The upper end of a gear pin in a small servo is held in a nylon cover, through this part.
- Pin: 1.2 mm h4. It enters from below when the cover is lowered on, so it must find its way in unseen. Its end passes right through this part and 0.62 mm beyond.
- Cover boss: its lower face is the datum. The cover offers 1.8 mm of depth above it, and material up to 5.2 mm across. A hole moulded there keeps its diameter to -0.02/+0.055 mm.
- Below: a 3.0 mm steel shim lies on the gear, and its upper face must be stopped 0.2 mm below the datum.
- Side load: 23 N at stall, reversing.
- Quantity: 20,000 a year. Greased, indoors.

The job is to spread a thin pin's load and to stop the shim. The pin alone would press on the nylon with 23 / (1.2 × 1.8) = 11 MPa, back and forth. A sleeve in a 3.0 mm hole cuts that to 4 MPa and leaves 1.1 mm of nylon round it.

Brass bar is turned, knurled and drilled, and a push broach sizes the bore to 1.2 mm. The knurl is 3.10 mm over its crests, and is drawn plain at that size. Only 0.03 mm over the 3.0 mm hole would not hold it in every cover: the hole may come out at 3.055 mm, and the sleeve would then sit 0.025 mm loose. At 3.10 mm the crests bite by 0.045 mm in the largest hole and 0.12 mm in the smallest.

At 2.0 mm long it fills the hole and stands 0.2 mm proud of the boss, so the shim meets brass and not the moulding. No flange is needed: the hole's floor sets the depth.

The pin's end of the bore has a 0.3 mm chamfer, because the cover goes on blind. The other end has 0.2 mm outside, to start it in the cover.

CAD program (FreeCAD, mm):

```python
"""Far bush. z = 0 is its lower end, where the pin enters, 0.2 mm below the boss's lower face; z counts upward, into the cover."""

import FreeCAD as App
import Part
from FreeCAD import Vector

LEAD_IN = 0.3
THIN_LEAD_IN = 0.2
FAR_PIN = (1.2, 8.0)
FAR_BUSH_D = 3.0
COVER_BUSH_L = 2.0
BUSH_PRESS = 0.1  # over the knurl's crests, so that it bites in the largest hole too; the knurl is drawn plain


def rim(shape, d, z):
    """The circular edges of diameter d at height z."""
    circles = [e for e in shape.Edges if isinstance(e.Curve, Part.Circle)]
    return [e for e in circles if abs(2 * e.Curve.Radius - d) < 0.01 and abs(e.Curve.Center.z - z) < 0.01]


d = FAR_BUSH_D
length = COVER_BUSH_L
pin_d = FAR_PIN[0]

sleeve = Part.makeCylinder((d + BUSH_PRESS) / 2, length)
sleeve = sleeve.makeChamfer(THIN_LEAD_IN, rim(sleeve, d + BUSH_PRESS, length))
sleeve = sleeve.cut(Part.makeCylinder(pin_d / 2, length + 2, Vector(0, 0, -1)))
sleeve = sleeve.makeChamfer(LEAD_IN, rim(sleeve, pin_d, 0))

result = sleeve
Part.show(result)
```
